- Forms the back and roof of the slot through which a robot's lidar looks forward, and carries what sits above.
- Origin on the floor between the drive wheels, y forward.
- Stands on a plate whose top is at z = 183.
- Lidar: 60 mm across, centred at y = 165, top at z = 238. The slot starts at the deck, z = 215, and must be at least 25 mm high.
- The deck behind the slot has an opening 300 mm wide, ending at y = 92.8, with a rim up to z = 221. Camera cables pass up through it.
- Above: two depth cameras of 75 g on brackets near (-57, 186) and (54, 163), and the front of a hood, held at (±124, 125).
- A hand resting on the hood puts 50 N on this part.
- The hood's inside is about 187 mm from the middle at roof height.
- 3,000 a year.

Back wall and roof want to be one sheet, because a post in front would stand in the lidar's view. So I bend 2 mm 5052-H32 to a Z: a foot turned rearward, a wall with its front face at y = 92, and a roof reaching forward over the lidar. The roof's underside at z = 241 clears the lidar by 3 mm and makes the slot 26 mm high.

Below the deck's rim the wall narrows to two legs 62 mm wide, which pass through the opening. Above the rim it runs the full width and closes the slot behind. The gap between the legs is for cables.

The roof is a cantilever. The hand's 50 N act 34 mm ahead of the wall, 1.7 N m on two legs with 83 mm³, or about 20 MPa. The roof's front corners follow the hood. The sheet is laser cut and powder coated black.

The model, in CadQuery:

```python
"""Sensor bridge. The lidar slot's back wall and roof; it carries the depth cameras and the hood."""

import cadquery as cq

SIDES = (-1, 1)  # left, right
CLEARANCE = {3: 3.4, 4: 4.5, 5: 5.5, 6: 6.6, 8: 9}  # ISO 273, medium
WALL = 3
DECK_Z = 215
UPSTAND = 6
BAY_W = 300
BAY_R = 14
BULKHEAD_Y = 92
HOOD_Z = 291
HOOD_ROWS = [(DECK_Z + 0.5, 198, -70, 230, 70), (HOOD_Z, 176, -42, 206, 70)]
ROOF_Z, BRIDGE_T = 243, 2  # the lidar slot's roof
HOOD_SCREWS = [(s * 124, y) for y in (0, 125) for s in SIDES]
UPPER_Z = 180
UPPER_T = 3
UPPER_TOP = UPPER_Z + UPPER_T
BRIDGE_SCREWS = [(s * x, BULKHEAD_Y - 16) for s in SIDES for x in (84, 118)]
CAMERA_YAW = 6
CAMERA_FEET = [(-57, 186), (54, 163)]
MOUNT_SCREWS = [(s * 14, -13) for s in SIDES]


def hood_row(z, inset):
    low, high = HOOD_ROWS
    _, half, rear, front, corner = (a + (b - a) * (z - low[0]) / (high[0] - low[0]) for a, b in zip(low, high))
    return z, half - inset, rear + inset, front - inset, corner - inset


def mount_places():
    """The heel of each camera bracket, turned a little outward. The left one stands turned round, so that its leg leans back."""
    return [
        cq.Location(cq.Vector(x, y, ROOF_Z), cq.Vector(0, 0, 1), 90 - s * (90 + CAMERA_YAW))
        for s, (x, y) in zip(SIDES, CAMERA_FEET)
    ]


def mount_screws():
    return [
        (place * cq.Location(cq.Vector(x, y, 0))).toTuple()[0][:2]
        for place in mount_places()
        for x, y in MOUNT_SCREWS
    ]


def drills(points, diameter):
    return cq.Workplane("XY").pushPoints(points).circle(diameter / 2).extrude(HOOD_Z)


_, half, _, front, corner = hood_row(ROOF_Z, WALL + 2)
under, leg = ROOF_Z - BRIDGE_T, BAY_W / 2 - BAY_R - 4
back = BULKHEAD_Y - BRIDGE_T

# The folded sheet in side view (y, z), bent at one thickness inside
sheet = (
    cq.Workplane("YZ")
    .moveTo(BULKHEAD_Y - 24, UPPER_TOP)
    .lineTo(back - BRIDGE_T, UPPER_TOP)
    .tangentArcPoint((BULKHEAD_Y, UPPER_TOP + 2 * BRIDGE_T), relative=False)
    .lineTo(BULKHEAD_Y, under - BRIDGE_T)
    .tangentArcPoint((BULKHEAD_Y + BRIDGE_T, under), relative=False)
    .lineTo(front + 1, under)
    .lineTo(front + 1, ROOF_Z)
    .lineTo(BULKHEAD_Y + BRIDGE_T, ROOF_Z)
    .tangentArcPoint((back, under - BRIDGE_T), relative=False)
    .lineTo(back, UPPER_TOP + 2 * BRIDGE_T)
    .tangentArcPoint((back - BRIDGE_T, UPPER_TOP + BRIDGE_T), relative=False)
    .lineTo(BULKHEAD_Y - 24, UPPER_TOP + BRIDGE_T)
    .close()
    .extrude(half + 1, both=True)
)

plan = [(half - 1, 0), (half - 1, front - 26), (55, front - 1)]
outline = (
    cq.Workplane("XY")
    .polyline(plan + [(-x, y) for x, y in plan[::-1]])
    .close()
    .extrude(HOOD_Z)
    .edges("|Z and (not <Y) and (not >Y)")
    .fillet(corner)
    .edges("|Z and >Y")
    .fillet(200)
)

side_gaps = (
    cq.Workplane("XY", origin=(0, BULKHEAD_Y, DECK_Z + UPSTAND + 1))
    .pushPoints([(-leg - 70, 0), (leg + 70, 0)])
    .rect(140, 60)
    .extrude(-50)
)
middle_gap = cq.Workplane("XY", origin=(0, BULKHEAD_Y, DECK_Z - WALL)).rect(140, 60).extrude(-50)

bridge = (
    sheet.intersect(outline)
    .cut(side_gaps)
    .cut(middle_gap)
    .cut(drills(BRIDGE_SCREWS + HOOD_SCREWS[2:], CLEARANCE[4]))
    .cut(drills(mount_screws(), CLEARANCE[3]))
)

result = bridge
```
